- Adds lift under the hollow lid of a pool robot that has to be nearly weightless in water. At least 1 L is wanted.
- Datum, mm: the axis of the round outlet in the lid, x rearward; heights from the top of the front filter's handle.
- The lid's inner face is 52 up at the axis and 27 up at x -95; the room is 308 wide. Below the lid's rim the float hangs between the body's walls, which are 296 apart.
- The outlet grille hangs round the axis, 146 across its ears.
- Four 4 mm pegs hang from the lid at x -60 and 50, y ±100, and end 14 up.
- The filter's handle is a bar at x -94, 96 long across the robot. The float must keep that filter from rising.
- Air leaves the lid through vents at x 72, y 0 and ±14.
- Depth 3 m, water up to 35 °C. 20,000 a year.

Lift comes from volume, so the float fills the lid: closed-cell foam, moulded to the dome with 0.4 mm of room. Its plan is 194 x 286 mm. About 340 cm² of that remains round the outlet, and with a mean height of 39 mm it gives 1.3 L.

A 148 mm hole clears the grille's ears by 1 mm. It is open to the rear, because a closed ring would cut off the vents, which lie just inside the hole's edge, from the air in the lid's tail; this way that air reaches them.

The underside is flat and lies 0.2 mm above the filter's handle, so the filter can rise that far before it meets the foam. That misses the brief. The underside must come 1 mm lower: this takes up the 0.2 mm and the 0.4 mm of room under the dome, and the last 0.4 mm presses the foam onto the handle.

Four blind holes, 3.5 mm at their ends, grip the 4 mm pegs, and the float needs no screws or glue. The sides and the hole have 1.2° of draft, so the block leaves its mould.

The part in build123d (millimetres):

```python
"""Lid float, drawn in its place in the robot: the outlet's axis is at x -10, and the top of the front filter's handle at z 195.5."""

import math
from build123d import *

DRAFT = 0.7
SKIN = 3  # the lid's wall
UNIT_X = -10
RIM = [(-200, 172), (-158, 172), (-135, 175), (-103, 184), (-69, 197), (-37, 209), (-4, 219), (40, 226), (86, 229), (131, 228), (157, 225), (179, 221), (215, 213)]
BASKET_Z = 25
LID_NOSE = -168
LID_TAIL = 179
LID_HALF = 157
LID_NOSE_R = 60
LID_TAIL_R = 24
LID_TAIL_LEAN = 20
CROWN = [(-168, 174.5), (-139, 198.5), (-105, 226), (-88, 237), (-68, 243.5), (-37, 248.5), (-3, 251.5), (48, 253.5), (93, 252.5), (140, 247.5), (179, 240)]
LID_SECTION = [(1, 0), (0.994, 0.2), (0.977, 0.4), (0.938, 0.59), (0.865, 0.76), (0.74, 0.885), (0.54, 0.965), (0.28, 0.995)]  # shares of half width and height
OUTLET_TOP = 267
LID_FLOAT_SIZE, LID_FLOAT_X, LID_FLOAT_HOLE, LID_FLOAT_PEGS = (194, 286), -25, 148, [(x, y) for x in (-70, 40) for y in (-100, 100)]
BASKET_HEIGHT = 144
BASKET_LID = 2.5
BASKET_GRIP = 24


def lean(height, angle=DRAFT):
    return abs(height) * math.tan(math.radians(angle))


def along(table, x):
    """A smooth curve through the table's rows that never overshoots them."""
    rates = [(b[1] - a[1]) / (b[0] - a[0]) for a, b in zip(table, table[1:])]
    slopes = [rates[0], *(2 * p * q / (p + q) if p * q > 0 else 0 for p, q in zip(rates, rates[1:])), rates[-1]]
    k = max(0, min(sum(row[0] <= x for row in table) - 1, len(rates) - 1))
    step = table[k + 1][0] - table[k][0]
    t = (x - table[k][0]) / step
    return (1 + 2 * t) * (1 - t) ** 2 * table[k][1] + t * (1 - t) ** 2 * step * slopes[k] + t * t * (3 - 2 * t) * table[k + 1][1] + t * t * (t - 1) * step * slopes[k + 1]


def post(d, root, tip, angle=DRAFT):
    """A drafted boss or cored hole along Z, d across at its tip."""
    return Solid.make_cone(d / 2 + lean(tip - root, angle), d / 2, abs(tip - root), Plane((0, 0, root), x_dir=(1, 0, 0), z_dir=(0, 0, tip - root)))


def oblong(size, r, z, grow=0.0):
    wire = Wire.make_rect(size[0] + 2 * grow, size[1] + 2 * grow, Plane.XY.offset(z))
    return wire.fillet_2d(r + grow, wire.vertices()) if r else wire


def slab(size, r, root, tip, angle=DRAFT, grow=0.0):
    """A drafted rib, block or pocket along Z, of that size and corner radius at its tip."""
    return Solid.make_loft([oblong(size, r, root, grow + lean(tip - root, angle)), oblong(size, r, tip, grow)], True)


def under_rim(drop=0.0):
    """All that lies under the curved joint of body and lid."""
    line = [Vector(x, -300, z - drop) for x, z in RIM]
    corners = [line[-1], Vector(300, -300, line[-1].Z), Vector(300, -300, -100), Vector(-300, -300, -100), Vector(-300, -300, line[0].Z), line[0]]
    return Solid.extrude(Face(Wire([Edge.make_spline(line), *(Edge.make_line(a, b) for a, b in zip(corners, corners[1:]))])), (0, 600, 0))


def lid_form(wall=0.0):
    """The lid's dome, or the room under it, reaching a little below the rim."""
    nose_r, tail_r = LID_NOSE_R - wall, LID_TAIL_R - wall
    nose, tail = LID_NOSE + LID_NOSE_R - 1, LID_TAIL - LID_TAIL_R + 5
    rows = [(nose - nose_r * math.cos(a), LID_HALF - LID_NOSE_R + nose_r * math.sin(a)) for a in map(math.radians, range(12, 90, 13))]
    rows += [(nose + (tail - nose) * k / 18, LID_HALF - wall) for k in range(19)]
    rows += [(tail + tail_r * math.sin(a), LID_HALF - LID_TAIL_R + tail_r * math.cos(a)) for a in map(math.radians, (30, 60))]
    shares = [*LID_SECTION, (0, 1), *[(-w, h) for w, h in LID_SECTION[::-1]]]
    sections = []
    for x, half in rows:
        top = along(CROWN, x) - wall * math.hypot(1, along(CROWN, x + 0.5) - along(CROWN, x - 0.5))
        base = along(RIM, x) - 1.5 - wall
        points = [Vector(x, half * w, base + (top - base) * h) for w, h in shares]
        sections.append(Wire([Edge.make_spline(points, parameters=list(range(len(points)))), Edge.make_line(points[-1], points[0])]))
    back = Plane((LID_TAIL - wall, 0, along(RIM, LID_TAIL)), z_dir=(math.cos(math.radians(LID_TAIL_LEAN)), 0, math.sin(math.radians(LID_TAIL_LEAN))))
    return Solid.make_loft(sections).split(back, Keep.BOTTOM)


LID_FLOAT_Z = BASKET_Z + BASKET_HEIGHT + BASKET_LID + BASKET_GRIP + 0.2  # 0.2 above the handle of the front filter (the basket)

# With the robot's other floats and its sealed motor box it leaves the flooded robot 0.3 kg heavy and level (foam of 55 g/L)
with BuildPart() as block:
    with Locations((LID_FLOAT_X, 0)):
        add(slab(LID_FLOAT_SIZE, 40, LID_FLOAT_Z, OUTLET_TOP, 1.2, -lean(OUTLET_TOP - LID_FLOAT_Z, 1.2)))
    add(lid_form(SKIN + 0.4).fuse(under_rim()), mode=Mode.INTERSECT)
    with Locations((UNIT_X, 0)):
        add(post(LID_FLOAT_HOLE, OUTLET_TOP, LID_FLOAT_Z - 1, 1.2), mode=Mode.SUBTRACT)
    with Locations((UNIT_X + LID_FLOAT_HOLE / 2, 0)):  # open to the rear, under the vents
        add(slab((LID_FLOAT_HOLE, LID_FLOAT_HOLE - 10), 0, OUTLET_TOP, LID_FLOAT_Z - 1, 1.2), mode=Mode.SUBTRACT)
    with Locations(*LID_FLOAT_PEGS):
        add(post(3.5, OUTLET_TOP, LID_FLOAT_Z + 12), mode=Mode.SUBTRACT)

result = block.part
```
